Two plates, standing face to face 22 apart on an air cylinder, carry the fingers of a gripper. Datum: underside, and the middle of the length.

- Cylinder: M6 threads, 19 deep, at ±17 under this plate, 6 behind its inner face and below a 1.5 sheet. One plate of each pair sits on 7.98 dowels round those screws, standing 4.5 up.
- Finger pivots at ±34, height 32. A steel cup with an 11.03 spigot, 4 long, enters from inside at each; an M5 screw with a head 8.5 × 5 comes from outside and must not stand proud.
- Customer's threads: M6 in the outer face at ±25, height 12, and ±9, height 28; one M6, 15 deep, in each end at height 20, 6 behind the inner face.
- Between the plates, moving pins pass within 0.5 of the inner face.
- Each pivot is pushed outward, away from the middle, with 2.45 kN.
- At most 15 thick; light. 2,400 a year.

With the cylinder and end threads both 6 mm behind the inner face, a plate 12 thick puts them on its mid-plane. It is milled from 6061-T6 flat bar to 86 × 40 × 12 and hard anodised. Both plates of a pair are the same part: each has dowel seats, though only one uses them.

The cylinder screws drop in from the top edge, in counterbores 10.4 across and 8.5 deep. These leave 0.8 mm of wall a side, so that section is checked: 2.45 kN of tension acting near the top edge gives about 60 MPa there.

At each pivot an 11 mm seat, 4 deep, faces a 9.5 counterbore, 5.2 deep, from outside. The screw head lies just below the surface, and 2.8 mm of plate stays clamped between head and cup.

The face threads are blind, and their mouths are countersunk. In a thread that ran right through, a screw going in more than 12 mm would stand out inside and could jam the moving pins. Each has 8 mm of thread in a hole drilled 10.5 deep, whose point leaves 0.6 mm of floor. A screw that is too long binds at the end of the thread, and its head stays clear of the customer's bracket; the mounting instructions therefore give the 8 mm. That is enough thread: about 95 mm² in shear at 200 MPa holds 19 kN, and an M6 screw of class 8.8 breaks at 16 kN.

The part in build123d (millimetres):

```python
"""Side plate. It stands on z = 0, with its outer face toward -y."""

from math import radians, tan
from build123d import *

TAP_DRILL = {5: 4.2, 6: 5.0, 8: 6.8}
CLEARANCE = {5: 5.5, 6: 6.6, 8: 8.5}
DRILL_POINT = 140
SINK = 0.3  # countersink at tapped and reamed mouths
EDGE = 0.3  # broken edge
BOLT_SQUARE = 34
DOWEL_SEAT = 8
DOWEL_PLATE_L = 5
PLATE_L = 86
PLATE_H = 40
PLATE_T = 12
FACE_HOLES = ((50, 12), (18, 28))  # side mounting face: pairs of M6, spacing and height
FACE_THREAD_L, FACE_DRILL_L = 8, 10.5  # blind, so that no screw reaches the moving pins
END_HOLE_Z, END_THREAD_L, END_DRILL_L = 20, 15, 17.5  # one M6 in each end, 34 from the other plate's
BOLT_CBORE_D = 10.4
BOLT_CBORE_L = 8.5
PIVOT_X, PIVOT_H = 34, 32
PIVOT_CBORE_D, PIVOT_CBORE_L = 9.5, 5.2
SPACER_SEAT_D = 11
SPACER_SEAT_L = 4


def half_section(points):
    """The half section of a round piece, from (radius, z) corners."""
    with BuildSketch(Plane.XZ) as section:
        Polygon(*points, align=None)
    return section.sketch


def hole(d, depth, sink=0.0, drill=0.0, drill_depth=0.0, point=False):
    """A hole down from z = 0: countersink, full size to depth, then the tap drill and its point."""
    mouth = [(0, 0), (d / 2 + sink, 0), (d / 2, -sink)] if sink else [(0, 0), (d / 2, 0)]
    below = [(drill / 2, -depth), (drill / 2, -drill_depth)] if drill else []
    tip = max(depth, drill_depth) + point * (drill or d) / 2 / tan(radians(DRILL_POINT / 2))
    with BuildPart(mode=Mode.PRIVATE) as cutter:
        revolve(half_section([*mouth, (d / 2, -depth), *below, (0, -tip)]), Axis.Z)
    return cutter.part


def cut(cutter, mouths, outward):
    """Takes the cutter out of the piece being built at each mouth; outward is the face's normal."""
    for mouth in mouths:
        add(Plane(mouth, z_dir=outward).location * cutter, mode=Mode.SUBTRACT)


y = PLATE_T / 2
with BuildPart() as plate:
    with BuildSketch(Plane.XZ) as side:
        Rectangle(PLATE_L, PLATE_H, align=(Align.CENTER, Align.MIN))
        chamfer(side.vertices(), EDGE)
    extrude(amount=y, both=True)
    chamfer(plate.faces().filter_by(Axis.Y).edges(), EDGE)
    face_holes = [(s * pitch / 2, -y, z) for pitch, z in FACE_HOLES for s in (-1, 1)]
    cut(hole(6, FACE_THREAD_L, SINK, TAP_DRILL[6], FACE_DRILL_L, point=True), face_holes, (0, -1, 0))
    for s in (-1, 1):
        cut(hole(PIVOT_CBORE_D, PIVOT_CBORE_L, 0, CLEARANCE[5], PLATE_T), [(s * PIVOT_X, -y, PIVOT_H)], (0, -1, 0))
        cut(hole(SPACER_SEAT_D, SPACER_SEAT_L, SINK), [(s * PIVOT_X, y, PIVOT_H)], (0, 1, 0))
        cut(hole(BOLT_CBORE_D, BOLT_CBORE_L, 0, CLEARANCE[6], PLATE_H), [(s * BOLT_SQUARE / 2, 0, PLATE_H)], (0, 0, 1))
        cut(hole(DOWEL_SEAT, DOWEL_PLATE_L, SINK), [(s * BOLT_SQUARE / 2, 0, 0)], (0, 0, -1))
        cut(hole(6, END_THREAD_L, SINK, TAP_DRILL[6], END_DRILL_L, point=True), [(s * PLATE_L / 2, 0, END_HOLE_Z)], (s, 0, 0))

result = plate.part
```
